We need an impeller that draws air from the rear of a fan and drives it forward past its own motor. It turns at 1,280 rpm, clockwise seen from the front, in a duct of 163 mm radius.

Datum: the rear face of the shaft's collar. Behind it the 8 mm shaft, with a flat 3.2 mm from its axis, runs 9.5 mm to a step, then carries an M6 thread to 20 mm. A nut 28 mm across will press on the hub from behind. The motor starts 3 mm ahead of the collar and reaches 41 mm from the axis. Its screw heads, 44 to 52 mm from the axis, end 42 mm ahead. A guard lies 22 mm behind.

Blades must clear fixed parts by 5 mm. The motor is cooled by the air stream. 100,000 a year, in dry rooms.

Depth is short, so the hub is a cup of 48 mm radius that fits over the motor. Five 14 mm vents in its floor let cooling air past the motor's end.

The five cambered blades reach 145 mm radius and are 38 mm deep along the axis. That keeps them nearly 7 mm from the screw heads. Each covers 49 degrees, 245 in all, so they do not overlap, and a two-part mould can follow each blade and open straight. Measured along the axis, they thin from 3 mm at the root to 1.6 mm at the tip. The root is steep, so square to its surface it is only 1.9 to 2.5 mm thick. PP is light and tough enough for them.

The bore is 8.05 mm without draft, because a tapered one would let the impeller sit off centre. Its flat takes the torque. The hub is 11 mm long against the shaft's 9.5 mm, so the nut clamps the hub and not the step. The impeller is balanced after moulding.

The part in CadQuery (millimetres):

```python
"""Impeller. The datum, the rear face of the shaft's collar, is at z = -88; z points to the fan's front."""

from math import cos, radians, sin, tan
import cadquery as cq

WALL = 2
RIB = 1.4
RIB_DRAFT = 0.6
PLAY = 0.2
RIB_SLOPE = tan(radians(RIB_DRAFT))
SHAFT_D = 8
SHAFT_FLAT = 3.2
SHAFT_FIT = 0.05
SHAFT_COLLAR = -88
NUT_THREAD = 6
BLADES, TIP_R, BLADE_SPAN, BLADE_POSE, LEAD_R, TRAIL_R = 5, 145, 49, 87, 18, 28
BLADE_LEAD, BLADE_RISE, CAMBER, ROOT_T, TIP_T = -92, 38, 0.3, 3, 1.6
HUB_R, HUB_FRONT, HUB_STEP, HUB_BACK, VENT_R, VENT_D = 48, -50, -92.5, -99, 30, 14
HUB_HOLE, HUB_WEB = NUT_THREAD + PLAY, 1


def rod(d, start, end):
    """A cylinder along z."""
    return cq.Workplane("XY", origin=(0, 0, start)).circle(d / 2).extrude(end - start)


def heading(root, tip):
    """The place of a feature that stands at z = root and points to z = tip."""
    way = 1 if tip > root else -1
    return cq.Plane(origin=(0, 0, root), xDir=(way, 0, 0), normal=(0, 0, way))


def post(d, root, tip, slope=RIB_SLOPE):
    """A drafted boss or well along z, d across at its tip."""
    length = abs(tip - root)
    plane = heading(root, tip)
    return cq.Workplane(obj=cq.Solid.makeCone(d / 2 + length * slope, d / 2, length, plane.origin, plane.zDir))


def cored(d, mouth, floor):
    """A drafted hole along z, d across at its mouth."""
    return post(d - 2 * abs(floor - mouth) * RIB_SLOPE, mouth, floor)


def block(size, root, tip, taper=RIB_DRAFT):
    """A drafted rib or pocket along z, of that size at its root."""
    return cq.Workplane(heading(root, tip)).rect(*size).extrude(abs(tip - root), taper=taper)


def flatted(d, flat, root, tip):
    """A shaft or bore along z with a flat on its -y side."""
    shape = cq.Sketch().circle(d / 2).push([(0, -flat - d / 2)]).rect(2 * d, d, mode="s").reset()
    return cq.Workplane(heading(root, tip)).placeSketch(shape).extrude(abs(tip - root))


def around(body, start=BLADE_POSE):
    """One copy of a body per blade, turned about z."""
    turns = [cq.Location((0, 0, 0), (0, 0, 1), start + k * 360 / BLADES) for k in range(BLADES)]
    return cq.Workplane("XY").newObject([body.val().moved(turn) for turn in turns])


def section(angle, points):
    """A closed outline of (radius, z) points in the half-plane at that angle."""
    a = radians(angle)
    return cq.Wire.makePolygon([cq.Vector(r * cos(a), r * sin(a), z) for r, z in points], close=True)


def blade_stations():
    """Angle and z of the blade's mid-line, from before its leading edge to past its trailing edge."""
    shares = (-0.04, 0.23, 0.5, 0.77, 1.04)
    return [((s - 0.5) * BLADE_SPAN, BLADE_LEAD + BLADE_RISE * s * (1 - CAMBER + CAMBER * s)) for s in shares]


def behind_blades():
    """What lies behind the blades' mid-surfaces, as far out as a mould's block."""
    near, far, deep = HUB_R - 8, 2 * TIP_R, HUB_BACK - 1
    hump = cq.Workplane(obj=cq.Solid.makeLoft([
        section(angle, [(near, deep), (far, deep), (far, z), (near, z)])
        for angle, z in blade_stations()
    ]))
    angle, z = blade_stations()[-1]
    wedge = (
        cq.Workplane("YZ", origin=(near, 0, 0))
        .polyline([(0, deep), (6, deep), (0, z)]).close()
        .extrude(far - near)
        .rotate((0, 0, 0), (0, 0, 1), angle)
    )
    return around(hump.union(wedge))


root, tip = HUB_R - 4, TIP_R + 2
sweep = cq.Workplane(obj=cq.Solid.makeLoft([
    section(angle, [(root, z - ROOT_T / 2), (tip, z - TIP_T / 2), (tip, z + TIP_T / 2), (root, z + ROOT_T / 2)])
    for angle, z in blade_stations()
]))
end_x, end_y = TIP_R * cos(radians(BLADE_SPAN / 2)), TIP_R * sin(radians(BLADE_SPAN / 2))
plan = (
    cq.Workplane("XY", origin=(0, 0, HUB_BACK))
    .lineTo(end_x, -end_y)
    .threePointArc((TIP_R, 0), (end_x, end_y))
    .close()
    .extrude(HUB_FRONT - HUB_BACK)
    .edges("|Z").edges("<Y").fillet(LEAD_R)
    .edges("|Z").edges(">Y").fillet(TRAIL_R)
    .cut(rod(2 * (HUB_R - 1.4), HUB_BACK, HUB_FRONT))
)
blade = sweep.intersect(plan)

# Ahead of the blades the hub is drafted the other way
band = (
    post(2 * HUB_R + 1, HUB_STEP, HUB_FRONT)
    .cut(rod(2 * HUB_R - WALL, HUB_STEP, HUB_FRONT))
    .cut(behind_blades())
)

cup = (
    cq.Workplane("XZ")
    .polyline([(0, HUB_BACK), (HUB_R - 0.5, HUB_BACK), (HUB_R, HUB_FRONT), (HUB_R - WALL, HUB_FRONT),
               (HUB_R - 0.5 - WALL, HUB_BACK + WALL), (0, HUB_BACK + WALL)])
    .close()
    .revolve(360, (0, 0), (0, 1))
    .faces("<Z").edges().fillet(3)
    .rotate((0, 0, 0), (0, 0, 1), BLADE_POSE)
)
impeller = (
    cup.union(band)
    .union(around(blade))
    .union(around(block((HUB_R - 5, RIB), HUB_BACK + 1.5, HUB_BACK + 7).translate((HUB_R / 2 + 1, 0, 0))))
)
# Vents let air pass the motor's end inside the hub
vent = cored(VENT_D, HUB_BACK + WALL, HUB_BACK).translate((VENT_R, 0, 0))
impeller = impeller.cut(around(vent, BLADE_POSE + 180 / BLADES))
impeller = impeller.union(post(SHAFT_D + 5, HUB_BACK + WALL, SHAFT_COLLAR))
# The bore has no draft, so that it centres the impeller on the shaft
impeller = (
    impeller
    .cut(flatted(SHAFT_D + SHAFT_FIT, SHAFT_FLAT + SHAFT_FIT / 2, SHAFT_COLLAR, HUB_BACK + HUB_WEB))
    .cut(rod(HUB_HOLE, HUB_BACK, HUB_BACK + HUB_WEB))
    .cut(post(SHAFT_D - 2, SHAFT_COLLAR, SHAFT_COLLAR - 1.5, slope=1))
)

result = impeller
```
